This part seals a subwoofer's cone to its frame and centres the cone's front edge, while letting it move 40 mm each way. Heights run from a ledge on the frame, 316 mm in outside diameter. Inside the ledge an upright wall, 302 mm across, rises 5.5 mm. A 3 mm wire hoop, 309.4 mm in mean diameter with its centre 3.5 mm up, presses the part's outer edge into the corner; that edge must come free by hand so the mounting screws can be reached. The screws lie on a 290 mm circle and must be hidden. On the cone, a 3 mm slot between two plastic rims, 210 to 222 mm in diameter, starts 2.3 mm up and takes glue. The box's air pushes and sucks with about 5 kPa.

Long travel and a tight seal call for one soft roll, hot-pressed in foam. The wall is 3 mm throughout, which fills the slot in the cone and moulds evenly.

The roll has a 20 mm outer radius about a 263 mm circle, so it arches over the mounting screws. Its outer flank then slopes down to the frame's wall. Roll and flank hold about 61 mm of foam over a 40 mm span. At 40 mm of travel the straight line is √(40² + 40²) = 57 mm, so the foam doesn't go taut.

The outer edge is a skirt and a foot at a right angle. The skirt lies against the wall and the foot on the ledge, and the hoop sinks into the corner between them. With no glue there, the foam can be lifted and folded inward. The skirt leans slightly, for draft. The foam's stiffness against 5 kPa must be checked on first samples.

CAD program (CadQuery, mm):

```python
"""Surround. Z runs forward along the axis from 7 mm behind the frame's ledge."""

import math

import cadquery as cq

CLAMP_T = 1.5
LEDGE_R = 158.2
LEDGE_T = 5.5
WALL_R, WALL_Z = 151, 12.5  # upright wall inside the surround's skirt
LEDGE_Z = CLAMP_T + LEDGE_T
FOAM, ROLL_R, ROLL_CENTRE, ROLL_Z, ROLL_FLANK = 3, 20, 131.5, 15.5, 24
BOWL_R = 105
DISH_Z = 13.5
CONE_T = 1.2
LIP_Z = DISH_Z - CONE_T - FOAM

inner, foot = ROLL_CENTRE - ROLL_R, LEDGE_Z + FOAM


def roll_point(r, angle):
    """Point on the roll's section at radius r and an angle in degrees."""
    a = math.radians(angle)
    return (ROLL_CENTRE + r * math.cos(a), ROLL_Z + r * math.sin(a))


crown = (ROLL_FLANK + 180) / 2
back_r = ROLL_R - FOAM

surround = (
    cq.Workplane("XZ")
    .moveTo(*roll_point(ROLL_R, ROLL_FLANK))
    .threePointArc(roll_point(ROLL_R, crown), (inner, ROLL_Z))
    .lineTo(inner - 0.2, LIP_Z + FOAM)
    .lineTo(BOWL_R, LIP_Z + FOAM)
    .lineTo(BOWL_R, LIP_Z)
    .lineTo(inner + FOAM - 0.3, LIP_Z)
    .lineTo(inner + FOAM, ROLL_Z)
    .threePointArc(roll_point(back_r, crown), roll_point(back_r, ROLL_FLANK))
    .lineTo(WALL_R, WALL_Z)
    .lineTo(WALL_R + 0.3, LEDGE_Z)
    .lineTo(LEDGE_R - 0.2, LEDGE_Z)
    .lineTo(LEDGE_R - 0.2, foot)
    .lineTo(WALL_R + FOAM + 0.2, foot)
    .lineTo(WALL_R + FOAM, WALL_Z + 0.6)
    .close()
    .revolve(360, (0, 0, 0), (0, 1, 0))
)

result = surround
```
